Needed: the floor of a three-cornered machine base. It carries the electrics, under 10 kg, and is wired before the base is built round it. 40 a year, indoors.

Places are (distance from the machine's axis, offset counterclockwise) in mm. Corners point to 0, 120, 240 degrees; sides to 60, 180, 300.

- Every side: a flange lies on top, from 346 out; M8 screws come down at (360, ±295). Resistor, M4: (287, 84), (287, 230).
- Every corner: fan bracket, M4: (380, 95), (428, 95). Cables tied down at (250, 86), (215, 104).
- Sides 60 and 180: a box each, M4: (310, 59), (260, -139).
- Side 60: M25 socket at (295, -200). Side 180: M40 socket at (285, -90), M6 earth at (190, 80).
- Each corner's motor needs air from below. Its 250 mm flange, centred 100 above the tray and with its inner face 484 out, must draw back 64 mm.

I make it a flat 4 mm S235 sheet, cut by laser. The side flanges stiffen its edges, so it needs no bends. Four millimetres also gives nearly six turns of M4 thread, so resistors, brackets and boxes screw straight in without nuts below.

The M8 screws come from above, where nobody could hold a nut under the tray. Six 10.5 mm holes therefore take self-clinching nuts.

At the tray's height a motor flange is about 150 mm wide. Each corner has a notch 160 wide and 60 deep, whose floor lies 410 mm from the axis. The flange can move back about 67 mm before it meets the notch's rounded corners, enough for the 64 asked. The fan bracket must be unscrewed first: it stands beside the motor and reaches 448 out, so the flange would meet it after 36 mm. An opening of 200 x 120 mm under each motor lets cooling air in. Pairs of 7 x 5 mm slots leave a web between them for the cable ties.

The part in CadQuery (millimetres):

```python
"""Floor tray. A leg of the machine stands at each corner; x points to the one at 0 degrees, and z = 0 is the underside."""

import cadquery as cq
from math import cos, radians, sin

SIN30, COS30 = 0.5, cos(radians(30))
CLEAR = {3: 3.4, 4: 4.5, 5: 5.5, 6: 6.6, 8: 9, 10: 10.5, 12: 13.5, 16: 17.5}
CLINCH = {4: (5.4, 0.9, 7.9, 2), 5: (6.4, 0.9, 8.7, 2), 8: (10.5, 1.4, 12.7, 5.5)}  # self-clinching nuts: hole, shank, body, height
NUT_HOLE = CLINCH[8][0]
SCREW_ROW_R = 360
TRAY_SCREWS = (-295, 295)
TRAY_T, TRAY_R, TRAY_END, TRAY_NOTCH = 4, 376, 470, (60, 160)
FAN_AT = (404, 110, 208)
BRACKET_SCREWS = (-24, 24)
BRACKET_SCREW_Y = 95
RESISTOR_AT = (287, 157)
RESISTOR_SCREWS = (-73, 73)
CONTROL_SIDE, POWER_SIDE = 0, 1  # the side panels behind which junction box and mains box lie, each with its socket
BOX = (110, 180, 90)
BOX_AT = (285, -40)
BOX_FIXINGS = [(side * 25, side * (BOX[1] / 2 + 9)) for side in (1, -1)]
INLET_X = 10
POWER_SOCKET = 40
CONTROL_SOCKET = 25
INLET_Y = -50
POWER_SOCKET_AT, CONTROL_SOCKET_AT = (BOX_AT[0], BOX_AT[1] + INLET_Y), (BOX_AT[0] + INLET_X, -200)
EARTH_AT = (190, 80)
MAINS_LANE, CONTROL_LANE = 86, 104
TIES = [(250, MAINS_LANE), (215, CONTROL_LANE)]
TIE_ROOM = 9.2
TIE_SLOT = (7, 5)


def outline(*corners):
    """A plate with a polygon's outline; a third number rounds that corner."""
    plate = cq.Workplane("XY").polyline([corner[:2] for corner in corners]).close().extrude(TRAY_T)
    for corner in corners:
        if len(corner) == 3:
            x, y, r = corner
            plate = plate.edges(cq.selectors.NearestToPointSelector((x, y, TRAY_T / 2))).fillet(r)
    return plate


def about_x(*half):
    """The corners of an outline that is symmetric about the x axis."""
    return [*half, *[(x, -y, *r) for x, y, *r in reversed(half)]]


def turned(x, y, turn):
    """The point turned about the z axis."""
    c, s = cos(radians(turn)), sin(radians(turn))
    return x * c - y * s, x * s + y * c


def holes(places, d):
    """Cutters for round holes through the tray."""
    return cq.Workplane("XY").pushPoints(places).circle(d / 2).extrude(TRAY_T)


def windows(places, length, width, r):
    """Cutters for rounded rectangular openings through the tray."""
    return cq.Workplane("XY").pushPoints(places).rect(length, width).extrude(TRAY_T).edges("|Z").fillet(r)


def beside(r, along):
    """From the frame of the side on a leg's +y hand into the leg's frame."""
    return r * SIN30 + along * COS30, r * COS30 - along * SIN30


def on_side(r, x):
    """The point at x in a leg's frame on a side that lies r from the axis."""
    return x, (r - x * SIN30) / COS30


depth, width = TRAY_NOTCH  # a motor's flange backs into it
corner = about_x((*on_side(TRAY_R, TRAY_END), 10), (TRAY_END, width / 2, 5), (TRAY_END - depth, width / 2, 20))[::-1]
tray = outline(*[(*turned(x, y, turn), r) for turn in (0, 120, 240) for x, y, r in corner])

leg_openings = (
    holes([beside(SCREW_ROW_R, along) for along in TRAY_SCREWS], NUT_HOLE)
    .union(holes([beside(RESISTOR_AT[0], -RESISTOR_AT[1] - y) for y in RESISTOR_SCREWS], 4))
    .union(holes([(FAN_AT[0] + x, BRACKET_SCREW_Y) for x in BRACKET_SCREWS], 4))
    .union(windows([(280, 0)], 200, 120, 20))  # cooling air under each motor
    .union(windows([(x, y + side * (TIE_ROOM + TIE_SLOT[1]) / 2) for x, y in TIES for side in (1, -1)], *TIE_SLOT, 1))
)
for turn in (0, 120, 240):
    tray = tray.cut(leg_openings.rotate((0, 0, 0), (0, 0, 1), turn))

for side, openings in (
    (CONTROL_SIDE, {CONTROL_SOCKET_AT: CONTROL_SOCKET + 0.5}),
    (POWER_SIDE, {POWER_SOCKET_AT: POWER_SOCKET + 0.5, EARTH_AT: CLEAR[6]}),
):
    side_openings = holes([(BOX_AT[0] + x, BOX_AT[1] + y) for x, y in BOX_FIXINGS], 4)
    for place, d in openings.items():
        side_openings = side_openings.union(holes([place], d))
    tray = tray.cut(side_openings.rotate((0, 0, 0), (0, 0, 1), 60 + 120 * side))

result = tray
```
